The left end of a plotter's beam hangs on this part, which a user slides up and down an upright and clamps by hand.

Its outer face lies on the upright, which is 26 mm wide with a vertical slot for M4 studs. Two hand knobs come through that slot from outside, 25 mm apart, and need threads here. With the beam lowest, the knobs are 48.5 and 73.5 mm above the table, and the deck's top is at 33 mm. The beam's top is then at 101 mm. Two upright M3 screws hold the beam from above, 10.5 mm inward from the upright, one 4.5 mm ahead of its centre line and one 7.5 mm behind. The beam's end is 5.5 mm from the upright. The end block inside it, which takes these screws, comes to 4.5 mm from the upright and keeps 4.5 mm off the upper knob's axis. Flat cables 0.5 mm thick in all rise between that block and this part.

The load is up to 11 N, with the carriage at this end. The folded frame varies in width by a few tenths. 1,500 a year.

An angle does this: one leg against the upright, one over the beam. I cut it from 3 mm steel and bend it once. The load's moment is 11 N x 10.5 mm = 116 N mm. Across a knob hole the leg has (26 - 5.4) x 3²/6 = 31 mm³, so the stress is about 4 MPa. Stiffness and a firm seat for the nuts matter more than strength.

The tall leg is as wide as the upright and ends 42.5 mm above the table, 9.5 mm clear of the deck. Two 5.4 mm holes take self-clinching M4 nuts, so the user never holds a loose nut. They are 25 mm apart, which keeps the beam from turning on one knob.

The top leg reaches 15.5 mm inward. Its screw holes are 3.9 mm for M3, which gives 0.45 mm each way for the frame's width. The inside bend radius of 2 mm ends 0.5 mm short of the beam.

The part in build123d (millimetres):

```python
"""Left bracket."""

import math
from build123d import *

RIGHT, LEFT = -1, 1
SHEET = 2
PLATE, PLATE_R = 3, 2
CORNER_R = 2
CLEAR_M3 = 3.4
WIDE_M3 = 3.9
CLINCH_HOLE = 5.4
BLOCK_HEIGHT = 10
BASE_WIDTH = 420
WALL_Y = BASE_WIDTH / 2 - SHEET  # inside of the side walls
BRIDGE_X = 251.5
UPRIGHT_Y = WALL_Y - BLOCK_HEIGHT  # outer face
BRACKET_Y = UPRIGHT_Y - PLATE  # where upright and bracket meet
UPRIGHT_WIDTH = 26
KNOB_Z = (48.5, 73.5)
BEAM_TOP = 101
BRACKET_BOTTOM, BRACKET_FLANGE, BRACKET_TOP = 42.5, 15.5, BEAM_TOP + PLATE
EAR_LENGTH, EAR_BOTTOM, EAR_HOLE_X, EAR_HOLE_Z = 14, 70, 22.5, (74.5, 97)
X_RAIL_X = 253
END_BLOCK_LENGTH, END_BLOCK_GAP = 12, 1.5  # the flat cables pass through the gap
END_BLOCK_Y = BRACKET_Y - PLATE - END_BLOCK_GAP - END_BLOCK_LENGTH / 2
END_SCREW_X = (-6, 6)  # from the X rail


def bend(start, one_way, other_way, length, thick, radius):
    """A right-angle bend about an axis through start; it fills the quarter between the two ways and runs along their cross product."""
    with BuildPart() as quarter:
        with BuildSketch(Plane(start, x_dir=one_way, z_dir=Vector(one_way).cross(Vector(other_way)))):
            Circle(radius + thick)
            Circle(radius, mode=Mode.SUBTRACT)
            Rectangle(radius + thick, radius + thick, align=Align.MIN, mode=Mode.INTERSECT)
        extrude(amount=length)
    return quarter.part


def corners_at(sketch, points):
    return [v for v in sketch.vertices() if any(math.dist((v.X, v.Y), p) < 0.01 for p in points)]


side = LEFT

outer, half, inward = PLATE + PLATE_R, UPRIGHT_WIDTH / 2, -side
bend_z = BRACKET_TOP - outer
with BuildPart() as piece:
    with BuildSketch(Plane.XZ.offset(side * PLATE / 2)) as face:
        with Locations((0, (BRACKET_BOTTOM + bend_z) / 2)):
            Rectangle(UPRIGHT_WIDTH, bend_z - BRACKET_BOTTOM)
        fillet(face.vertices().group_by(Axis.Y)[0], CORNER_R)
        if side == RIGHT:  # only the right bracket has this ear, which trips a switch on the carriage
            with Locations((half, EAR_BOTTOM)):
                Rectangle(EAR_LENGTH, BEAM_TOP - EAR_BOTTOM, align=Align.MIN)
            fillet(face.vertices().group_by(Axis.X)[-1], CORNER_R)
            with Locations((half + PLATE / 2, BEAM_TOP)):  # bend relief
                SlotOverall(2 * (BEAM_TOP - bend_z + PLATE), PLATE, rotation=90, mode=Mode.SUBTRACT)
            with Locations(*[(EAR_HOLE_X, z) for z in EAR_HOLE_Z]):
                Circle(CLEAR_M3 / 2, mode=Mode.SUBTRACT)
        with Locations(*[(0, z) for z in KNOB_Z]):
            Circle(CLINCH_HOLE / 2, mode=Mode.SUBTRACT)
    extrude(amount=PLATE / 2, both=True)
    add(bend((inward * half, inward * outer, bend_z), (0, side, 0), (0, 0, 1), UPRIGHT_WIDTH, PLATE, PLATE_R))
    with BuildSketch(Plane.XY.offset(BEAM_TOP)) as flange:
        with Locations((0, inward * (outer + BRACKET_FLANGE) / 2)):
            Rectangle(UPRIGHT_WIDTH, BRACKET_FLANGE - outer)
        fillet(corners_at(flange, [(x, inward * BRACKET_FLANGE) for x in (-half, half)]), CORNER_R)
        with Locations(*[(X_RAIL_X - BRIDGE_X + x, inward * (BRACKET_Y - END_BLOCK_Y)) for x in END_SCREW_X]):  # wide, to take up the tray's width as folded
            Circle(WIDE_M3 / 2, mode=Mode.SUBTRACT)
    extrude(amount=PLATE)

result = piece.part
```
